- Job: a fixed peg inside an incubator chamber. Eight carry the lift-off shelf uprights, two to each; two more are pivots for the water pan's cover.
- Base: flat stainless sheet, 1 mm thick. Foil heaters cover the back of the chamber wall, so nothing may pass through it.
- Upright, measured from the wall: its sheet lies from 15.8 to 17.0 mm. It goes on through a 12 mm hole, then drops 12 mm into a slot 8.7 mm wide. It must not come away from the wall once dropped.
- Pan cover, measured from its wall: a 1 mm ear from 3.4 to 4.4 mm, with a slot 10.4 mm wide that turns on the peg.
- Load: 168 N downward from one upright with five loaded trays drawn out. Either peg may have to take it all.
- Surroundings: 37 °C, 95% humidity, wiped with 70% ethanol.
- Quantity: 20,000 a year.

At 20,000 a year, a headed pin with a rolled neck wastes almost no metal. Stainless 304 stands the wet air and welds to the stainless walls. Welding also leaves the wall unpierced, with the heater behind it.

The foot is 22 mm across and spreads the load's moment, 168 × 16.4 = 2,760 N mm, over the thin sheet. It is low enough to be upset from about 10 mm of the 10 mm wire.

The shank is 10 mm in diameter, so the cover's ear turns on it with 0.4 mm of play. Where it leaves the foot, bending gives 168 × 13.9 / 98 = 24 MPa, which is low for this steel.

The neck is 8.1 mm in diameter and runs from 15.8 to 17.3 mm, which leaves the upright's sheet 0.3 mm of play. Beyond it the 10 mm head is wider than the 8.7 mm slot, so the upright can't leave the wall until it is lifted. A 0.5 mm chamfer leads the head into the entry hole.

The part in CadQuery (millimetres):

```python
"""Hanger pin."""

import cadquery as cq

UPRIGHT = (42, 17)
UPRIGHT_T = 1.2
PIN = 10
NECK = (8.1, 1.5)
PIN_BODY = UPRIGHT[1] - UPRIGHT_T
PIN_FOOT = 22


def hanger_outline(body):
    return [(0, 0), (PIN_FOOT / 2, 0), (PIN_FOOT / 2, 1.5), (PIN / 2, 2.5), (PIN / 2, body + 3), (PIN / 2 - 0.5, body + 3.5), (0, body + 3.5)]


def tube(d, wall, length):
    return cq.Workplane("XY").circle(d / 2).circle(d / 2 - wall).extrude(length)


body = PIN_BODY

pin = (
    cq.Workplane("XZ")
    .polyline(hanger_outline(body))
    .close()
    .revolve(360, (0, 0, 0), (0, 1, 0))
    .cut(tube(NECK[0] + 4, 2, NECK[1]).translate((0, 0, body)))
)

result = pin
```
